This is the tube of a quadcopter's arm, between the folding hinge and the motor pod; 400 are needed a year, and the shop has no carbon tube. Measured from its inner end, it is clamped in a 25.1 mm bore over the first 40 mm, where a 2 mm dowel lying along the bore's floor stands 3 mm into the seat, and in the pod's 25.25 mm bore from 218 mm to a shoulder at 255 mm, where an M3 screw enters from below at 236 mm. The motor lifts with up to 38 N at 273 mm and must stand square to the hinge, and two 3 mm leads and a 2 mm one run inside.

Both seats call for a 25 mm outside diameter, so what's left to choose is the wall and the ends. Phenolic laminate tube is light and saws cleanly. As rolled, its outside can be off by more than the 0.1 mm of play in the hinge's bore, so it is ground to 25 mm within 0.05 mm.

A 1 mm wall leaves a 23 mm bore for the leads. The worst section is at the hinge clamp's mouth: 38 N × 233 mm over 435 mm³ gives 20 MPa, which the laminate bears easily. It does flex, by nearly 4 mm at the motor for a modulus of about 8 GPa. That is the price of doing without carbon.

At 255 mm long the tube reaches the pod's shoulder. A notch 2.1 mm wide and 4.5 mm long fits over the dowel. A slot of 4.3 x 3.1 mm takes the pod's screw: close across the tube to set the angle, longer along it to absorb the saw's error. Both are milled in one set-up, through the lower wall only, which keeps hinge and motor square.

The model, in build123d:

```python
"""Arm tube."""

from build123d import *

TUBE_D = 25
TUBE_WALL = 1
TUBE_L = 255
TUBE_X = 9
NOTCH_W, NOTCH_L = 2.1, 4.5
MOTOR_X = 282
TUBE_SCREW_X, TUBE_SCREW_SLOT = -37, (4.3, 3.1)  # from below, through one wall of the tube: it clocks the pod and keeps it on; the slot takes up the sawn length
TUBE_SCREW_AT = MOTOR_X + TUBE_SCREW_X - TUBE_X

with BuildPart() as tube:
    with BuildSketch(Plane.YZ):
        Circle(TUBE_D / 2)
        Circle(TUBE_D / 2 - TUBE_WALL, mode=Mode.SUBTRACT)
    extrude(amount=TUBE_L)
    with BuildSketch():
        SlotOverall(2 * NOTCH_L, NOTCH_W)
        with Locations((TUBE_SCREW_AT, 0)):
            SlotOverall(*TUBE_SCREW_SLOT)
    extrude(amount=-TUBE_D, mode=Mode.SUBTRACT)

result = tube.part
```
